Between the passengers' feet in a two-seat aircraft, two circuit boards stand on the cabin floor. They need a cover that also holds two key switches.

Datum: the middle of the group, on the floor.
- The boards together take up 160 mm across and 270 mm fore and aft. With their leads they stand 57 mm high. The leads go down through the floor between them.
- The floor is 2.5 mm aluminium sheet and can take clinch nuts.
- Each switch needs a 22 mm panel hole and 40 mm of depth, and its leads need room below.
- Rivet heads 10 mm across stand on the floor at x = ±150, 72 mm ahead of the datum.
- A screen's stand rises 260 mm ahead; a seat beam starts 230 mm behind.
- Shoes will knock it, so no sharp corners.
- It must come off for work on the boards.
- 100 a year.

This is a light, rounded box that gets kicked now and then. Vacuum-formed ABS, 2.5 mm thick, suits that and needs only a simple tool. Forming stretches the sheet to about twice its area, so it must start 5 mm thick to leave 2.5 mm on average.

Plain ABS burns on once lit, though, and this cover stands over live boards in a cabin. The sheet is therefore a flame-retardant ABS, UL 94 V-0, which forms on the same tool.

The height adds up from the floor: 57 mm for boards and leads, 15 mm for the switches' own leads and 40 mm for the switches make 112 mm. The base is 230 × 370 mm, which leaves room round the boards. The sides lean in by 8° so that the part leaves its tool, and the top edge has a 20 mm radius for the shoes.

A 20 mm flange runs round the foot, with four M5 screws from above into clinch nuts in the floor. With these out the cover lifts off, and the switches' leads are then unplugged. It reaches 135 mm to each side and so clears the rivet heads. Fore and aft it reaches 205 mm, short of both the stand and the beam. Left square, the flange's four corners would be sharp at shoe height, which the brief rules out, so they have a 20 mm radius.

The part in FreeCAD (millimetres):

```python
"""Console, vacuum-formed from flame-retardant ABS, UL 94 V-0."""

import math

import FreeCAD as App
import Part
from FreeCAD import Vector

CONSOLE = (230, 370, 112)
CONSOLE_T = 2.5
CONSOLE_FLANGE = 20
CONSOLE_DRAFT = 8
MASTER_Y = 40
PANEL_HOLE = 22.5
CLEAR = {3: 3.4, 4: 4.5, 5: 5.5, 6: 6.6, 8: 9, 10: 10.2, 12: 12.2}


def drill(shape, places, d, depth, lead=1):
    """Plain holes down the -z of each place."""
    return shape.cut([Part.makeCylinder(d / 2, depth + lead, at - Vector(0, 0, depth)) for at in places])


def pair(x, y=0, z=0):
    return [Vector(x, y, z), Vector(-x, y, z)]


MASTER_AT = [Vector(0, s * MASTER_Y, CONSOLE[2]) for s in (1, -1)]
CONSOLE_SCREWS = [at for s in (1, -1) for at in pair((CONSOLE[0] + CONSOLE_FLANGE) / 2, s * CONSOLE[1] / 3, CONSOLE_T)]


def rounded_rectangle(length, width, r, z=0):
    x, y = length / 2 - r, width / 2 - r
    up = Vector(0, 0, 1)
    return Part.Wire([
        Part.makeCircle(r, Vector(x, y, z), up, 0, 90),
        Part.makeLine(Vector(x, y + r, z), Vector(-x, y + r, z)),
        Part.makeCircle(r, Vector(-x, y, z), up, 90, 180),
        Part.makeLine(Vector(-x - r, y, z), Vector(-x - r, -y, z)),
        Part.makeCircle(r, Vector(-x, -y, z), up, 180, 270),
        Part.makeLine(Vector(-x, -y - r, z), Vector(x, -y - r, z)),
        Part.makeCircle(r, Vector(x, -y, z), up, 270, 360),
        Part.makeLine(Vector(x + r, -y, z), Vector(x + r, y, z)),
    ])


def console_form(inset):
    length, width, r = CONSOLE[0] - 2 * inset, CONSOLE[1] - 2 * inset, 50 - inset
    height = CONSOLE[2] - inset
    draw_in = height * math.tan(math.radians(CONSOLE_DRAFT))
    bottom = rounded_rectangle(length, width, r)
    top = rounded_rectangle(length - 2 * draw_in, width - 2 * draw_in, r - draw_in, height)
    form = Part.makeLoft([bottom, top], True, True)
    return form.makeFillet(20 - inset, [e for e in form.Edges if e.CenterOfMass.z > height - 0.01])


flange = Part.Face(
    rounded_rectangle(CONSOLE[0] + 2 * CONSOLE_FLANGE, CONSOLE[1] + 2 * CONSOLE_FLANGE, 20)  # no sharp corners for the shoes
).extrude(Vector(0, 0, CONSOLE_T))
console = console_form(0).fuse(flange).removeSplitter()
console = console.cut(console_form(CONSOLE_T))
console = drill(console, MASTER_AT, PANEL_HOLE, CONSOLE_T + 1)
console = drill(console, CONSOLE_SCREWS, CLEAR[5], CONSOLE_T + 1)

result = console
Part.show(result)
```
